- Base under the fan-side cabinet of a one-person cleanroom air shower.
- Datum: middle of the cabinet's plan, y toward its outer skin. With its columns the cabinet covers x ±500, y -150 to +135.
- The cabinet's underside is 57 mm above ground, on 2 mm spacers. Six M6 bolts come down from it at (±420, ±100) and (±168, 0); nobody can reach below.
- Bosses for levelling screws, 40 across and 25 high from the ground, stand at (±478.5, 113.5). A 10 mm key, a floor anchor and a plug 20.7 across enter from above.
- The floor pan, 27 high, joins along y = -150.
- Load: 72 kg cabinet, 19 kg blower and filter, half of 144 kg roof and doors: 163 kg, or 1,600 N. A person mid-floor adds 750 N at the pan.
- Wiped daily with 70% isopropanol.
- 300 a year.

The plinth has to carry 1,600 N to two corner bosses and the floor pan, and take bolts whose far ends can't be reached.

I cut it from 1.5 mm stainless 304 and fold four walls down, then weld the corners. Isopropanol doesn't touch 304, and there is no paint to chip. The top is 1,000 x 285, the cabinet's full footprint, and the walls are 55 deep, which with the 2 mm spacers puts the cabinet at 57. The walls act as beams on edge; a flat plate would sag between the corners.

Six holes of 8.7 take M6 clinch nuts, so the bolts are tightened from above alone.

The two corner holes are 24 across, which leaves 1.6 round the plug and lets the key and anchor through. They lie 21.5 from both outer faces: 1.5 of sheet plus the boss's 20 radius. Each boss therefore touches two walls and can be welded to both.

The model, in OpenSCAD:

```openscad
// Fan plinth. x and y run from the middle of the cabinet's plan; z = 0 is the top face, 55 above the ground, and the walls hang down from it.

$fn = 96;

DEPTH = 1000;
FAN_COLUMN = 285;
PLINTH = 55;
STOUT = 1.5;
FIT = 0.2;  // gap at a corner, a bonded edge or a sliding fit
CLINCH_HOLE_6 = 8.7;
ANCHOR_D = 40;
// a foot in a plinth's corner, and the room round its plug
FOOT_IN = STOUT + ANCHOR_D / 2;
FOOT_PASS = 24;
SET_BACK = 15;  // inner walls behind the columns' edges
FAN_DEEP = FAN_COLUMN - SET_BACK;
BOLT_END = 420;
BOLT_MID = 168;
BOLT_EDGE = 35;
eps = 0.01;

// The four corners of a rectangle.
function grid(span) = [for (i = [-1, 1], j = [-1, 1]) [i * span[0] / 2, j * span[1] / 2]];

// Along and across a cabinet, from the middle of its end cap.
function roof_bolts(deep) = grid([2 * BOLT_END, deep - 2 * BOLT_EDGE]);

function base_bolts(deep) = concat(roof_bolts(deep), [[-BOLT_MID, 0], [BOLT_MID, 0]]);

// In the two outer corners, under the cabinet's columns.
function plinth_feet(deep) = [for (i = [-1, 1]) [i * (DEPTH / 2 - FOOT_IN), deep / 2 - FOOT_IN]];

// A rectangle standing on y = 0 with its two lower corners rounded.
module round_bottom(w, h, r) {
    hull() {
        for (i = [-1, 1])
            translate([i * (w / 2 - r), r]) circle(r);
        translate([-w / 2, r]) square([w, h - r]);
    }
}

// A channel along y with its web on z = 0 and its legs up; inside radii are t.
module channel(length, w, h, t) {
    rotate([90, 0, 0])
        linear_extrude(length, center = true)
            difference() {
                round_bottom(w, h, 2 * t);
                translate([0, t]) round_bottom(w - 2 * t, h - t + eps, t);
            }
}

// A pan on z = 0 with four walls folded up; they meet corner to corner, for welding, over a square relief.
module tray(l, w, h, t) {
    straight = h - 2 * t;
    channel(w - 4 * t, l, h, t);
    rotate([0, 0, 90]) channel(l - 4 * t, w, h, t);
    translate([0, 0, 2 * t + straight / 2])
        for (i = [-1, 1]) {
            translate([i * (l - t) / 2, 0, 0])
                cube([t, w - 2 * t - FIT, straight], center = true);
            translate([0, i * (w - t) / 2, 0])
                cube([l - 2 * t - FIT, t, straight], center = true);
        }
}

// Round holes through the sheet that lies at z = 0.
module pierce(points, d, reach = 5) {
    for (p = points)
        translate(p) cylinder(h = 2 * reach, d = d, center = true);
}

deep = FAN_DEEP;

difference() {
    translate([0, -SET_BACK / 2, 0])
        rotate([180, 0, 0])
            tray(DEPTH, deep + SET_BACK, PLINTH, STOUT);
    pierce(base_bolts(deep), CLINCH_HOLE_6);
    pierce(plinth_feet(deep), FOOT_PASS);
}
```
